- One of three equal pins on which a 300 mm wafer pod of up to 10 kg centres itself and stands (SEMI E57).
- Above the pod datum the form is given: 12 mm across, top at 13 mm, crown radius 15 mm on the axis. The shoulder also has 15 mm radius, with its centre on the datum, 6 mm beyond the axis.
- The pin stands on an 8 mm aluminium plate whose top is 6 mm under the datum, in an 8 mm reamed hole. It must be in place within 0.05 mm. The plate can be reached from below.
- A cover sheet on the plate leaves a 14 mm opening round the pin.
- Loads: a tipping pod puts 400 + 98 = 498 N down on one pin. A hand may push its top sideways with 250 N.
- The pod slides on it at every set-down, and is earthed through it.
- Clean room, wiped with alcohol.
- 450 a year.

The pod finds its place by sliding down the shoulder, so this surface has to be smooth, hard-wearing and free of paint or coating that would break the earth path. I turn the pin from 17-4PH stainless bar in condition H1150 and polish shoulder and crown. Blends of 2 mm radius join cylinder, shoulder and crown, so no edge scrapes the pod.

Place and hold are separate. A pilot 7.98 mm across and 6 mm long fits the 8 mm hole with 0.02 mm play, well inside the 0.05 mm allowed. It ends 2 mm short of the plate's underside, so a washer and nut there clamp the plate and not the pilot. The washer must be a thick one, 15 mm across and 2 mm thick: an ordinary M5 washer laps the 8 mm hole by only 1 mm all round and would dish into it. Below it an M5 stud reaches 12 mm out of the plate.

No turning tool leaves the corner between pilot and foot sharp. Even a radius of 0.2 mm there would ride on the hole's edge and hold the foot 0.14 mm off the plate, where 0.05 mm is allowed. So the pilot has a groove under the foot, 1 mm wide and 0.3 mm deep: the corner's radius stays inside the hole, and the foot lies flat on the plate. Below the groove, 4.6 mm of the pilot still fit the hole.

The 12 mm foot takes the sideways push. At the top, 19 mm above the plate, 250 N makes 4.75 N m. The foot bears on a ring from 8 to 12 mm across, whose far side starts to lift when the moment passes the clamping force times (6² + 4²) / (4 x 6) = 2.17 mm. To keep it down, the stud must clamp with 4.75 N m / 2.17 mm = 2200 N, which is 155 MPa in an M5 thread. The twist of tightening brings this to about 225 MPa, close under the 240 MPa or so at which annealed 303 yields.

That is too close for a torque wrench, whose clamping force strays by about a quarter either way. To be sure of 2200 N it must aim at 2930 N and may reach 3670 N, which is about 375 MPa with the twist, and a stud of annealed 303 would stretch. So the bar is 17-4PH in condition H1150: it yields at 725 MPa or more, nearly twice what the stud may see.

The part in FreeCAD (millimetres):

```python
"""Kinematic pin, turned from 17-4PH stainless bar in condition H1150."""

import FreeCAD as App
import Part
from FreeCAD import Vector
from math import sqrt

TIGHT = 0.02
PLATE_Z = (180, 188)
PIN_D = 12
PIN_H = 13
PIN_R = 15
DATUM_Z = 194
PIN_BLEND = 2
PIN_PILOT_D = 8
PIN_PILOT_L = 6
PIN_STUD_D = 5
PIN_STUD_L = 20
PIN_GROOVE_W = 1  # the groove under the foot, which then lies flat on the plate
PIN_GROOVE_DEPTH = 0.3


def arc(centre, start, end):
    """The shorter arc about a centre, from start to end."""
    a, b = start - centre, end - centre
    middle = centre + (a + b).normalize() * a.Length
    return Part.Arc(start, middle, end).toShape()


def make_kinematic_pin():
    """It stands on z = 0. The shoulder's centre lies on the datum, on the pin's far side; the crown's on the axis."""
    datum, r, pilot, stud = DATUM_Z - PLATE_Z[1], PIN_D / 2, PIN_PILOT_D - TIGHT, PIN_STUD_D
    shoulder = Vector(-r, 0, datum)
    crown = Vector(0, 0, datum + PIN_H - PIN_R)

    # Centres of the blends: side to shoulder, and shoulder to crown
    inner = PIN_R - PIN_BLEND
    low = Vector(r - PIN_BLEND, 0, datum + sqrt(inner**2 - (2 * r - PIN_BLEND)**2))
    half = (crown - shoulder) * 0.5
    high = shoulder + half + Vector(-half.z, 0, half.x) * (sqrt(inner**2 - half.Length**2) / half.Length)

    # Ends of the arcs, from the side up to the axis
    scale = PIN_R / inner
    side = Vector(r, 0, low.z)
    shoulder_start = shoulder + (low - shoulder) * scale
    shoulder_end = shoulder + (high - shoulder) * scale
    crown_start = crown + (high - crown) * scale
    top = Vector(0, 0, datum + PIN_H)

    corners = [(0, -PIN_STUD_L), (stud - 1, -PIN_STUD_L), (stud, 0.5 - PIN_STUD_L), (stud, -PIN_PILOT_L),
               (pilot - 0.8, -PIN_PILOT_L), (pilot, 0.4 - PIN_PILOT_L), (pilot, -PIN_GROOVE_W),
               (pilot - 2 * PIN_GROOVE_DEPTH, -PIN_GROOVE_W), (pilot - 2 * PIN_GROOVE_DEPTH, 0), (PIN_D, 0)]
    outline = Part.makePolygon([top] + [Vector(d / 2, 0, z) for d, z in corners] + [side])
    section = Part.Wire(outline.Edges + [
        arc(low, side, shoulder_start),
        arc(shoulder, shoulder_start, shoulder_end),
        arc(high, shoulder_end, crown_start),
        arc(crown, crown_start, top),
    ])
    return Part.Face(section).revolve(Vector(0, 0, 0), Vector(0, 0, 1), 360)


result = make_kinematic_pin()
Part.show(result)
```
